This piece presses two belt ends into a toothed plate and passes their pull to an arm above. One per axis, 200 axes a year, dry indoor use.

All sizes are from the point where the belt ends butt, on the belt's face between its teeth. The belt is 16 wide and its back lies 1.5 above that face. The toothed plate is 81 long. Its middle 62 is 36 wide and its ends are 16 wide. Beside the belt its top lies 1.3 below the datum, with M4 threads at x ±10 and ±25, y ±12.5.

The arm's underside is 5.6 above the datum. It has M4 clearance holes at x -17.5 and -2.5, y 12.5, and takes 4 mm dowels at x ±17.5, y -12.5, up to 3.3 deep. The net pull peaks at 600 N along x. The ends must pass between pulley flanges 17.4 apart. The middle travels in a beam's channel 38 wide, centred on the belt.

Belt teeth let go by riding up, so the cover's first task is to hold the belt down evenly. It is milled from C45 flat bar and blackened.

A guide 16.5 wide takes the belt with 0.25 each side. Its roof lies 1.3 above the datum against a belt back of 1.5, so closing the cover squeezes the belt by 0.2. The heels beside the guide then land on the toothed plate, so the squeeze depends on the milled depth and not on screw torque. Guide and heels are cut in one set-up for that reason.

Eight countersunk M4 holes, two on either side of each belt end, keep the top flat for the arm. Two M4 threads hold the arm. Two 4 mm dowels place the arm. One lies in a slot in the arm, so the other takes the pull alone. The belt pulls 12.5 to the side of their line, which adds 600 x 12.5 / 35 = 214 N across. Together that is 637 N, or 637 / 12.6 = 51 MPa in shear.

The ends are 16 wide, 0.7 clear of each pulley flange, and 3 thick.

The part in CadQuery (millimetres):

```python
"""Clamp cover."""

import math
import cadquery as cq

CLEAR = {4: 4.5, 5: 5.5, 6: 6.6}
SINK_D = 9.2  # seat of an ISO 10642 M4 head
SMALL_LEAD = 0.3
SIDES = (-1, 1)
BEAM_H = 74
BELT_PITCH = 5
BELT_W = 16
BELT_BACK = 1.5
TOOTH_H = 1.2
TEETH = 25
GROOVE_DEPTH = 1.1
FEED = TEETH * BELT_PITCH  # travel for one turn
PITCH_LINE = 0.61
PULLEY_D = round(FEED / math.pi - 2 * PITCH_LINE, 2)
AXIS_UP = 13
IDLER_D = PULLEY_D - 2 * GROOVE_DEPTH
LAND_R = IDLER_D / 2 + TOOTH_H  # the belt's face between its teeth
FOOT_T = 18
CARRIAGE_H = 76
ARM_PIN_D = 4
CLAMP_TEETH = 8
CLAMP_GROOVE = 1.3
CLAMP_W = 36
CLAMP_PLATE_L, LUG_L, LUG_R = 2 * CLAMP_TEETH * BELT_PITCH + 1, 62, 3.5
CLAMP_ROW, CLAMP_SCREW_X, CLAMP_PIN_X = 12.5, (10, 25), 17.5
SQUEEZE, GUIDE_PLAY = 0.2, 0.25  # the cover presses the belt's back, and its heels close on the clamp each side of the belt
COVER_TIP_T = 3
CLAMP_SHIFT = 10  # the arm's middle lies this far towards -x from the datum, so the cover's +x end stands out from under the arm
BELT_SCREW_X = 7.5
RAIL_Z = FOOT_T + BEAM_H / 2
AXIS_Z = RAIL_Z + AXIS_UP
ARM_Z = RAIL_Z + CARRIAGE_H / 2
CLAMP_Z = AXIS_Z + LAND_R
CLAMP_TOP, CLAMP_PAD = ARM_Z - CLAMP_Z, BELT_BACK - SQUEEZE

CLAMP_PINS = [(i * CLAMP_PIN_X, -CLAMP_ROW) for i in SIDES]
CLAMP_HOLES = [(i * x, k * CLAMP_ROW) for i in SIDES for x in CLAMP_SCREW_X for k in SIDES]
CLAMP_TIPS = [(i * (LUG_L + CLAMP_PLATE_L) / 4, 0) for i in SIDES]
CLAMP_TIP_L = (CLAMP_PLATE_L - LUG_L) / 2
CLAMP_ARM_HOLES = [(i * BELT_SCREW_X - CLAMP_SHIFT, CLAMP_ROW) for i in SIDES]
CLAMP_GUIDE = BELT_W + 2 * GUIDE_PLAY

height = CLAMP_TOP + CLAMP_GROOVE
bottom = cq.Workplane("XY", origin=(0, 0, -CLAMP_GROOVE))

# plate with its lugs
cover = (
    bottom.rect(CLAMP_PLATE_L, BELT_W)
    .extrude(height)
    .union(bottom.rect(LUG_L, CLAMP_W).extrude(height))
    .edges("|Z")
    .edges(cq.selectors.BoxSelector((-LUG_L / 2 - 1, -CLAMP_W, -height), (LUG_L / 2 + 1, CLAMP_W, height)))
    .fillet(LUG_R)
)

# belt guide and thinned tips
cover = (
    cover.cut(bottom.rect(CLAMP_PLATE_L, CLAMP_GUIDE).extrude(CLAMP_PAD + CLAMP_GROOVE))
    .cut(bottom.pushPoints(CLAMP_TIPS).rect(CLAMP_TIP_L, CLAMP_W).extrude(CLAMP_PAD + CLAMP_GROOVE))
    .cut(
        cq.Workplane("XY", origin=(0, 0, CLAMP_PAD + COVER_TIP_T))
        .pushPoints(CLAMP_TIPS)
        .rect(CLAMP_TIP_L, CLAMP_W)
        .extrude(CLAMP_TOP - CLAMP_PAD - COVER_TIP_T)
    )
)

# screw and pin holes
cover = (
    cover.faces(">Z")
    .workplane(origin=(0, 0, CLAMP_TOP))
    .pushPoints(CLAMP_HOLES)
    .cskHole(CLEAR[4], SINK_D, 90)
    .faces(">Z")
    .workplane(origin=(0, 0, CLAMP_TOP))
    .pushPoints(CLAMP_ARM_HOLES)
    .hole(4)
    .faces(">Z")
    .workplane(origin=(0, 0, CLAMP_TOP))
    .pushPoints(CLAMP_PINS)
    .cskHole(ARM_PIN_D, ARM_PIN_D + 2 * SMALL_LEAD, 90)
)

result = cover
```
